- Keeps rain and hands out of a delivery robot's cargo box; opens backward by 100 degrees.
- Datum: centre of the box's rim, height 0. The rim is 306 x 338 outside with corners of 30, and its walls spread upward by 3 degrees.
- Seal: a hollow self-adhesive strip 8 wide and 5.5 high, stuck under the lid over the rim, to be squeezed to 4.
- Hinge leaves: two, on the back, with 4 mm rivets at x = ±58 and ±82, 23 above the rim. Their seat leans 10 degrees forward, and at 7 above the rim lies 4 in from the rim's back edge.
- Lock keeper: two M4 screws in the front at x = ±35, 29 above the rim, on a wall that leans 10 degrees inward.
- Goods may stand 50 above the rim in the middle.
- Water must run off. There is free room up to 120 above the rim.
- Needed: 12 a year.

A lid has to be light on its hinges, shed water and press evenly on a seal. One sheet of black ASA, vacuum formed to a 3 mm wall, can do all three.

Working upward: a skirt hangs 12 below the rim and stands about 2 off it, so rain drips past the joint. A ledge follows, whose underside is 4 above the rim and squeezes the seal by 1.5. Inside the ledge rises the crown, 298 x 330 at its foot. Its walls lean in by 10 degrees, which suits hinges and keeper and lets the lid leave its form.

The top is arched to a radius of 900, with a bevel on each side, so water runs off and the sheet is stiffer than a flat one. At 78 above the rim outside, it leaves 75 inside in the middle. Edges are rounded, 8 at the top and 5 at the ledge, since sheet thins at sharp corners.

The six holes are drilled in a jig after forming.

The part in CadQuery (millimetres):

```python
"""Cargo lid. The datum, the centre of the box's rim, lies at (0, -177, 838) here; the front points to -y."""

import math
import cadquery as cq

Y = cq.Vector(0, 1, 0)
SIDES = (1, -1)
RIVET_HOLE = {3: 3.2, 4: 4.2}

WALL = 3
BOX_Y = -177
BOX_MOUTH = (306, 338)
BOX_R = 30
BOX_DRAFT = 3
LID_PLAY, LID_HEM, LID_LEDGE, LID_TOP, LID_CROWN, LID_DRAFT = 2, 826, 845, 916, (298, 330), 10
HINGE_X = 70
HINGE_Y = 3
HINGE_Z = 824
KEEPER_SCREW_X = 35


def box_plan(size, z, grow=0):
    outline = (
        cq.Sketch()
        .rect(size[0] + 2 * grow, size[1] + 2 * grow)
        .vertices()
        .fillet(BOX_R + grow)
        .reset()
    )
    return cq.Workplane("XY", origin=(0, BOX_Y, z)).placeSketch(outline)


HINGE_AT = [cq.Location((side * HINGE_X, HINGE_Y, HINGE_Z)) for side in SIDES]
LEAF_RISE = 16
LID_SLOPE = cq.Location((0, BOX_Y + LID_CROWN[1] / 2 - HINGE_Y, LID_LEDGE - HINGE_Z), (LID_DRAFT, 0, 0))
LID_LEAF_HOLES = [LID_SLOPE * cq.Location((side * 12, 0, LEAF_RISE), (90, 0, 0)) for side in SIDES]
LID_FRONT = cq.Location((0, BOX_Y - LID_CROWN[1] / 2, LID_LEDGE), (-LID_DRAFT, 0, 0)) * cq.Location(
    (0, 0, 22), (-90, 0, 0)
)  # over the lock; z points inward
KEEPER_HOLES = [LID_FRONT * cq.Location((side * KEEPER_SCREW_X, 0, 0)) for side in SIDES]


def lid_form(depth=0):
    """The lid's outside, or what lies depth under it: a skirt, a ledge, and an arched crown whose bevels widen to the back."""
    arch, bevel_r, bevel, apex = 900, 1200, 30, (142, -265, 893)
    lean = math.radians(LID_DRAFT)
    part = box_plan(
        LID_CROWN, LID_LEDGE - depth, depth * (math.tan(lean) - 1 / math.cos(lean))
    ).extrude(80, taper=LID_DRAFT)
    for side in SIDES:
        out = cq.Vector(side * math.cos(math.radians(bevel)), 0, math.sin(math.radians(bevel)))
        centre = cq.Vector(side * apex[0], apex[1], apex[2]) - out * bevel_r
        plane = cq.Plane(origin=centre, xDir=Y, normal=out.cross(Y))
        part = part.intersect(cq.Workplane(plane).cylinder(800, bevel_r - depth))
    part = part.faces("%PLANE").faces(">Y").edges("not %LINE").fillet(BOX_R - depth)
    part = part.intersect(
        cq.Workplane("YZ", origin=(0, BOX_Y, LID_TOP - arch)).cylinder(400, arch - depth)
    )
    part = part.faces(">Z").edges().fillet(8 - depth)
    part = part.union(
        box_plan(BOX_MOUTH, LID_HEM, LID_PLAY + WALL - depth).extrude(
            LID_LEDGE - depth - LID_HEM, taper=BOX_DRAFT
        )
    )
    ledge = part.faces("|Z").faces(">Z").val()
    return part.newObject(ledge.outerWire().Edges()).fillet(5 - depth)


part = lid_form().cut(lid_form(WALL))
drill = cq.Solid.makeCylinder(RIVET_HOLE[4] / 2, 10, cq.Vector(0, 0, -5))
for place in [hinge * hole for hinge in HINGE_AT for hole in LID_LEAF_HOLES] + KEEPER_HOLES:
    part = part.cut(drill.moved(place))

result = part
```
